A toy that hovers by infrared echo needs its emitter and receiver held side by side, looking down, with no light passing straight from one to the other. The datum is the underside of the toy's foam rim, heights upward.
- Room in the rim: 8 mm across the wall, 17 mm along it, 8 mm high, open below.
- Emitter: 3 mm LED, 4.3 mm long from its flange to its tip, the flange 3.8 mm across and another 1 mm thick, two legs 2.54 mm apart.
- Receiver: case 5 x 6.95 x 2.8 mm with a lens 2 mm high on its face, and three legs 2.54 mm apart at one end, cropped to 2 mm.
- Five 0.45 mm wires leave upward.
- Neither lens may stand below the datum. The toy lands on feet that reach 7 mm lower.
- Total with both parts (0.28 g): about 0.5 g, to balance a lamp opposite.
- 300,000 a year.

Stray light is the main problem, so the emitter gets a closed sleeve and the receiver only a light cradle. Both hang from one roof, injection moulded in black ABS. Everything draws downward.

The shroud is 15.2 x 7.3 mm and 7.1 mm high. The sleeve has a 3.9 mm bore and a wall of about 1 mm, and runs down to the datum. The emitter's tip ends 0.85 mm inside it, so light leaves only downward. Its legs pass through two 1 mm holes in the roof, which black glue then seals.

The receiver lies with its back against the roof between two walls 5.05 mm apart. Its lens ends 1.35 mm above the datum. Its legs point toward the sleeve, and a slot of 4.2 x 1.1 mm above them lets its three wires out.

With a 0.95 mm roof the moulding weighs about 0.24 g, which brings the whole to the 0.5 g asked.

The model, in CadQuery:

```python
"""Sensor shroud. The emitter sits in a sleeve that is open only downward, the receiver in a cradle beside it. Black glue fills the holes in the roof"""

import cadquery as cq

DRAFT = 0.6
ABS_WALL = 0.95
LEAD_IN = 0.3
RING_Z = 7
HOLDER_H = 7.5
HOLDER_Z = 6.6
LED_PITCH = 2.54
SHROUD_L, SHROUD_W, SHROUD_H = 15.2, 7.3, HOLDER_Z + HOLDER_H - RING_Z
SHROUD_ROOF = SHROUD_H - ABS_WALL  # emitter and receiver are glued up against it
SLEEVE_BORE = 3.9
CRADLE_WALL = 1.1
LEG_HOLE = 1
EMITTER_V = (SLEEVE_BORE + 0.2 - SHROUD_L) / 2 + ABS_WALL
RECEIVER_W = 5
RECEIVER_L = 6.95
RECEIVER_H = 2.8
WIRE_SLOT, WIRE_SLOT_AT = (4.2, 1.1), (-0.4, -0.6)

sleeve_r, cradle_l = SHROUD_L / 2 + EMITTER_V, RECEIVER_L + 0.1

sleeve = (
    cq.Workplane("XY", origin=(0, EMITTER_V, SHROUD_H))
    .circle(sleeve_r)
    .extrude(-SHROUD_H, taper=DRAFT)
)
roof = (
    cq.Workplane("XY", origin=(0, sleeve_r / 2, SHROUD_H))
    .placeSketch(cq.Sketch().rect(SHROUD_W, SHROUD_L - sleeve_r).vertices().fillet(0.4))
    .extrude(-ABS_WALL, taper=DRAFT)
)
cradle = (
    cq.Workplane("XY", origin=(0, (SHROUD_L - cradle_l) / 2 - 0.4, SHROUD_ROOF))
    .rarray(RECEIVER_W + 0.05 + CRADLE_WALL, 1, 2, 1)
    .rect(CRADLE_WALL, cradle_l - 0.8)
    .extrude(-RECEIVER_H, taper=DRAFT)
)
bore = (
    cq.Workplane("XZ", origin=(0, EMITTER_V, 0))
    .polyline([
        (0, 0),
        (SLEEVE_BORE / 2 + 0.25, 0),
        (SLEEVE_BORE / 2 + 0.06, LEAD_IN),
        (SLEEVE_BORE / 2, SHROUD_ROOF),
        (0, SHROUD_ROOF),
    ])
    .close()
    .revolve(360, (0, 0), (0, 1))
)
leg_holes = (
    cq.Workplane("XY", origin=(0, EMITTER_V, SHROUD_ROOF))
    .rarray(1, LED_PITCH, 1, 2)
    .circle(LEG_HOLE / 2)
    .extrude(ABS_WALL)
)
wire_slot = (
    cq.Workplane("XY", origin=(*WIRE_SLOT_AT, SHROUD_ROOF))
    .slot2D(*WIRE_SLOT)
    .extrude(ABS_WALL)
)

result = sleeve.union(roof).union(cradle).cut(bore).cut(leg_holes).cut(wire_slot)
```
